In a small wheel gearbox, this double gear turns freely on a fixed 2 mm steel pin and passes on the drive at about 300 rpm. Measured from the case's inner face, it has room from 5.4 to 13.2 mm: an acetal driver of module 0.5 with 12 teeth and +0.35 profile shift, 15 mm away, lies at 5.2 to 8.8 mm, and an acetal follower of module 0.7 with 44 teeth and −0.35 shift, 19.95 mm away, at 9 to 13 mm. The step down must be 4:1 from the driver and 3.38:1 to the follower, whose shaft sees short peaks of 0.5 N m; 200,000 gears are needed a year, and they should run quietly.

The ratios fix 48 teeth on the input side and 13 on the output side. Moulding both in one piece passes the torque without a joint. Unfilled nylon runs on acetal with less noise and wear than acetal on itself.

The output teeth carry the most: 0.5 N m / 15.4 mm = 32 N. Over 4 mm of shared face and module 0.7, with a form factor near 0.35, that is about 33 MPa, acceptable for short peaks. Thirteen standard teeth would be undercut, so they get +0.35 shift, and the 48 teeth get −0.35 to keep the centre distance.

The wheel is 3 mm wide and the pinion 4.4 mm. Together they fill 5.6 to 13 mm, which leaves 0.2 mm of end play on each side. A 2.2 mm bore runs on the pin.

The part in FreeCAD (millimetres):

```python
"""Second gear."""

import math
import FreeCAD as App
import Part
from FreeCAD import Vector

SHIFT, BACKLASH = 0.35, 0.07
WHEEL_STAGES = [(0.5, 10, 44), (0.5, 12, 48), (0.7, 13, 44)]
GEAR_BORE = 2.2


def polar(r, angle):
    return Vector(r * math.cos(math.radians(angle)), r * math.sin(math.radians(angle)), 0)


def tip_radius(module, teeth, shift):
    return module * (teeth / 2 + 0.9 + shift)


def outline(*corners):
    """A face through these corners; a corner in square brackets is a point on an arc between its neighbours."""
    edges, ring = [], [*corners, corners[0]]
    for k, corner in enumerate(corners):
        if isinstance(corner, list):
            edges.append(Part.Arc(ring[k - 1], corner[0], ring[k + 1]).toShape())
        elif not isinstance(ring[k + 1], list):
            edges.append(Part.LineSegment(corner, ring[k + 1]).toShape())
    return Part.Face(Part.Wire(edges))


def toothed(module, teeth, shift):
    """Involute teeth of 20 degrees, one of them on +x."""
    pitch, pressure = module * teeth / 2, math.radians(20)
    base, tip, root = pitch * math.cos(pressure), tip_radius(module, teeth, shift), pitch - module * (1.25 - shift)
    start = max(base, root)

    def half(r):
        roll = math.acos(min(base / r, 1))
        return math.degrees((module * (math.pi / 2 + 2 * shift * math.tan(pressure)) - BACKLASH) / (2 * pitch) + math.tan(pressure) - pressure - math.tan(roll) + roll)

    corners, middle = [], start + 0.45 * (tip - start)
    for k in range(teeth):
        flank = [[polar(r, 360 * k / teeth + s * half(r)) for r in (root, start, middle, tip)] for s in (-1, 1)]
        rise, fall = ([*([f[0]] if start > root else []), f[1], [f[2]], f[3]] for f in flank)
        corners += rise + fall[::-1]
    return outline(*corners)


def pad(face, z0, z1):
    return face.translated(Vector(0, 0, z0)).extrude(Vector(0, 0, z1 - z0))


PLANES = [(2.4, 5.2), (5.6, 8.6), (9, 13)]  # of the three stages
stage = WHEEL_STAGES[1]
wheel_z = PLANES[1]
next_stage = WHEEL_STAGES[2]
pinion_z = (PLANES[1][1], PLANES[2][1])
shift = SHIFT

wheel = pad(toothed(stage[0], stage[2], -SHIFT), *wheel_z)
pinion = pad(toothed(*next_stage[:2], shift), *pinion_z)
bore = Part.makeCylinder(GEAR_BORE / 2, pinion_z[1] - wheel_z[0], Vector(0, 0, wheel_z[0]))
gear = wheel.fuse(pinion).cut(bore).removeSplitter()

result = gear
Part.show(result)
```
